A robot's harness enters a motor through a window, and its plugs are already on. Something must close round the cables afterwards, keep out dust and splashes (IP54) and stop the cables from sliding.

- Cables: 12 mm in the middle, 8 mm at 17 mm to each side, all in one row.
- Pocket: 24 x 56 mm, corners of 8 mm radius, 6 mm deep. Its floor has a 20 x 52 mm window.
- A metal plate, 4 mm thick with the same window, is screwed down until it stands 1 mm above the pocket's mouth. Its edges must not touch the cables.
- Oil mist, 5 to 45 °C outside, warmer at the motor.
- Two pieces per motor, 6,000 a year. They should be alike, so that none can be mixed up.

Since the plugs can't pass a closed seal, it is split along the row of cables. The row is symmetrical, so one mould makes both halves: turned round, each fits the other. Nitrile rubber stands oil mist and is pressed in a simple two-part mould.

The pocket and plate leave 7 mm of height. The seal is 7.8 mm high there and 0.3 mm oversize all round, so the plate squeezes it against walls and cables at once. The bores are 0.9 of the cables: 10.8 and 7.2 mm. That grips them without a separate clamp. Between bores 8 mm of rubber remains.

A 1 mm chamfer at the bottom leads the oversize block into the pocket. On top, a pad of 19.6 x 51.6 mm for the pair rises 3.6 mm into the plate's window and keeps the cables off its edge.

CAD program (CadQuery, mm):

```python
"""Cable seal. One of two halves that are laid round the harness behind its plugs. The gland cover squeezes them in the stuffing box, where they seal and grip each cable."""

import cadquery as cq

ENTRY = (20, 52)
ENTRY_R = 6
STUFFING_DEPTH = 6
STUFFING_LEDGE = 2
STUFFING_GRIP, STUFFING_SQUEEZE, STUFFING_LEAD = 0.3, 0.8, 1  # the cable seal's oversize on each side and in height
HARNESS, HARNESS_GRIP = ((0, 12), (17, 8), (-17, 8)), 0.9  # y and diameter of the power, resolver and brake cables; each is squeezed to that share
GLAND_T = 4
GASKET_SET = 1


def entry_outline(grow=0.0):
    """The harness's window, centred on the origin."""
    return (
        cq.Sketch()
        .rect(ENTRY[0] + 2 * grow, ENTRY[1] + 2 * grow)
        .vertices()
        .fillet(ENTRY_R + grow)
    )


STUFFING_H = STUFFING_DEPTH + GASKET_SET + STUFFING_SQUEEZE

seal = (
    cq.Workplane("XY")
    .placeSketch(entry_outline(STUFFING_LEDGE + STUFFING_GRIP))
    .extrude(STUFFING_H)
    .faces("<Z")
    .edges()
    .chamfer(STUFFING_LEAD)
)
# a pad in the cover's window keeps the cables off its edge
pad = (
    cq.Workplane("XY")
    .workplane(offset=STUFFING_H)
    .placeSketch(entry_outline(-0.2))
    .extrude(GLAND_T - STUFFING_SQUEEZE / 2)
)
seal = seal.union(pad)
for y, d in HARNESS:
    seal = seal.faces(">Z").workplane(origin=(0, y, 0)).hole(d * HARNESS_GRIP)

half = cq.Workplane("XY").box(2 * ENTRY[0], 2 * ENTRY[1], 4 * STUFFING_H, centered=(False, True, True))
result = seal.intersect(half)
```
